This part closes the top of a measuring machine's hollow vertical ram and moves it. Datum: the ram's axis, z = 0 at its top face, y to the back.

- Ram: 70 mm square, M5 threads at x, y = ±28.
- Counterbalance tube: 30 mm outside, glued in from below on the axis, 3.5 bar inside. A 3 mm rod leaves it upward through a bush 6 mm in diameter and 6 long. The air fitting is M5.
- Drive belt: 15 mm wide, centre x = -1, its back at y = 103.8. A clamping plate 30 wide and 25 high holds it with two M4 screws 22 mm apart. Thrust up to 600 N.
- End stops: rubber buffers of 18 mm at (28, -68) below and (25, -50) above; limit switches at (0, -68) and (-25, -50). They expect contact faces at z = 0 and z = 25.
- A 3 mm probe lead runs down inside the ram at y = 21.

60 a year.

Four jobs meet here, and the stop faces fix the thickness at 25 mm. I mill it in one piece from 6061-T6, from both sides.

A nose runs forward to y = -77, over both buffers and switches. The lower buffer's rim stands 2 mm past the nose's side, at x = 37, but its flat end, 12 mm across, meets the nose in full. A tongue 30 mm wide runs back to the belt at y = 103.8. With 600 N about 70 mm behind the ram's face, its root sees 42,000 / (30 x 25² / 6) = 13 MPa; 6.5 mm fillets ease the corners.

On the axis, a 30.1 mm bore takes 12 mm of tube with room for glue. Above it a 14 mm chamber meets the cross-drilled M5 air port, and a 5.98 mm seat holds the bush by press fit. The bush must stand in line with the tube and its rod, so its seat is bored from below in the same clamping as the tube's bore; the reamer then only brings it to size.

The M5 heads sink 6 mm into counterbores, so nothing stands above the stop face. A 7 mm hole lets the probe lead through beside the tube.

The model, in build123d:

```python
"""Ram cap. Closes the counterbalance tube; its nose meets the buffers and trips the limit switches, and the belt is clamped to its tongue."""

import math
from build123d import *

UP, DOWN, RIGHT, LEFT, BACK, FRONT = (Vector(v) for v in ((0, 0, 1), (0, 0, -1), (1, 0, 0), (-1, 0, 0), (0, 1, 0), (0, -1, 0)))
CUT = Mode.SUBTRACT
SIDES = (-1, 1)


def seat(point, out, x=None):
    """A frame on a face: z points out of the work, the way a screw's head does."""
    return Plane(point, x_dir=x, z_dir=out).location


def seats(out, points, x=None):
    return [seat(p, out, x) for p in points]


PITCH = {3: 0.5, 4: 0.7, 5: 0.8, 6: 1, 8: 1.25, 10: 1.5, 12: 1.75, 20: 2.5}  # ISO 261, coarse
CORE = {3: 2.5, 4: 3.3, 5: 4.2, 6: 5, 8: 6.8, 10: 8.5, 12: 10.2, 20: 17.5}
CLEAR = {3: 3.4, 4: 4.5, 5: 5.5, 6: 6.6, 8: 9, 10: 11, 12: 13.5}  # ISO 273, medium
COUNTERBORE = {5: 10, 6: 11, 8: 15}
LEAD_IN = 0.5
PAD_WALL = (24, 42)
DRIVE_W = 74
DRIVE_T = 30
BEAM = 200
FRAME_IN, FRAME_OUT = (BEAM / 2 + z for z in PAD_WALL)
RAM = 70
RAM_Y = -FRAME_IN - PAD_WALL[1] - RAM / 2
BLOCK_IN, BLOCK_OUT = (RAM / 2 + z for z in PAD_WALL)
Z_TEETH = 20
Z_PITCH = 5
Z_BELT_AT = 11
DRIVE_FOOT = (DRIVE_T, 56, 10)
Z_DRIVE = seat((-12, -80, FRAME_OUT + DRIVE_FOOT[2] + DRIVE_W / 2), RIGHT, UP)
Z_BELT_X = Z_DRIVE.position.X + Z_BELT_AT
TONGUE_W, TONGUE_Y, BELT_CLAMP_T = 30, round(Z_DRIVE.position.Y - RAM_Y - Z_TEETH * Z_PITCH / (2 * math.pi) - Z_PITCH / 4, 1), 12
RAM_CAP_T = 25
BELT_CLAMP_SCREWS = seats(BACK, [(Z_BELT_X + x, TONGUE_Y + BELT_CLAMP_T, RAM_CAP_T / 2) for x in (-11, 11)])
TUBE_D = 30
TUBE_IN = 12
ROD_BUSH = (6, 6)
RAM_BOLTS = [(x * 28, y * 28) for x in SIDES for y in SIDES]
RAM_CAP_SCREWS = seats(UP, [(x, y, RAM_CAP_T - 6) for x, y in RAM_BOLTS])
LEAD_Y = 21


def block(xs, ys, zs, mode=Mode.ADD):
    with Locations((sum(xs) / 2, sum(ys) / 2, sum(zs) / 2)):
        Box(*(abs(b - a) for a, b in (xs, ys, zs)), mode=mode)


def about(width, middle=0):
    return middle - width / 2, middle + width / 2


def disc(d, z0, z1, mode=Mode.ADD):
    with Locations((0, 0, (z0 + z1) / 2)):
        Cylinder(d / 2, abs(z1 - z0), mode=mode)


def bore(places, d, z0, z1, mode=CUT):
    with Locations(*places):
        disc(d, z0, z1, mode)


def clear(places, m, depth):
    bore(places, CLEAR[m], 1, -depth)


def counterbore(places, m, depth):
    clear(places, m, depth)
    bore(places, COUNTERBORE[m], 0, m + 3)


def tap(places, m, start, depth):
    """A blind tapped hole in a face that lies start under the seat; the core hole runs three pitches on."""
    bore(places, m, 1 - start, -start - depth)
    bore(places, CORE[m], -start, -start - depth - 3 * PITCH[m])


def lead_in(places, d):
    with Locations(*places):
        Cone(d / 2, d / 2 + LEAD_IN, LEAD_IN, align=(Align.CENTER, Align.CENTER, Align.MAX), mode=CUT)


def prism(plane, points, length, mode=Mode.ADD, radius=0, taper=0):
    """A polygon on the plane, its corners rounded, extruded along the plane's normal."""
    with BuildSketch(plane) as outline:
        Polygon(*points, align=None)
        if radius:
            fillet(outline.vertices(), radius)
    return extrude(outline.sketch, amount=abs(length), dir=plane.z_dir * math.copysign(1, length), mode=mode, taper=taper)


def corners(us, vs):
    return [(us[0], vs[0]), (us[1], vs[0]), (us[1], vs[1]), (us[0], vs[1])]


RAM_CAP_PORT = seat((-RAM / 2, 0, 16), LEFT)

with BuildPart() as cap:
    prism(Plane.XY, corners(about(RAM), (-BLOCK_OUT, RAM / 2)), RAM_CAP_T, radius=3)
    block(about(TONGUE_W, Z_BELT_X), (0, TONGUE_Y), (0, RAM_CAP_T))
    fillet(cap.edges().filter_by(Axis.Z).filter_by(lambda e: abs(e.center().Y - RAM / 2) < 0.01 and abs(e.center().X) < TONGUE_W), 6.5)
    tap(BELT_CLAMP_SCREWS, 4, BELT_CLAMP_T, 15)
    disc(TUBE_D + 0.1, 0, TUBE_IN, CUT)
    lead_in([seat((0, 0, 0), DOWN)], TUBE_D + 0.1)
    disc(14, 0, RAM_CAP_T - ROD_BUSH[1], CUT)
    disc(ROD_BUSH[0] - 0.02, 0, RAM_CAP_T, CUT)  # the bush's 0.03 gap seals the rod without friction
    counterbore(RAM_CAP_SCREWS, 5, RAM_CAP_T)
    bore([Pos(0, LEAD_Y, 0)], 7, 0, RAM_CAP_T)
    bore([RAM_CAP_PORT], 5, 0, -6)
    bore([RAM_CAP_PORT], CORE[5], 0, -30)

result = cap.part
```
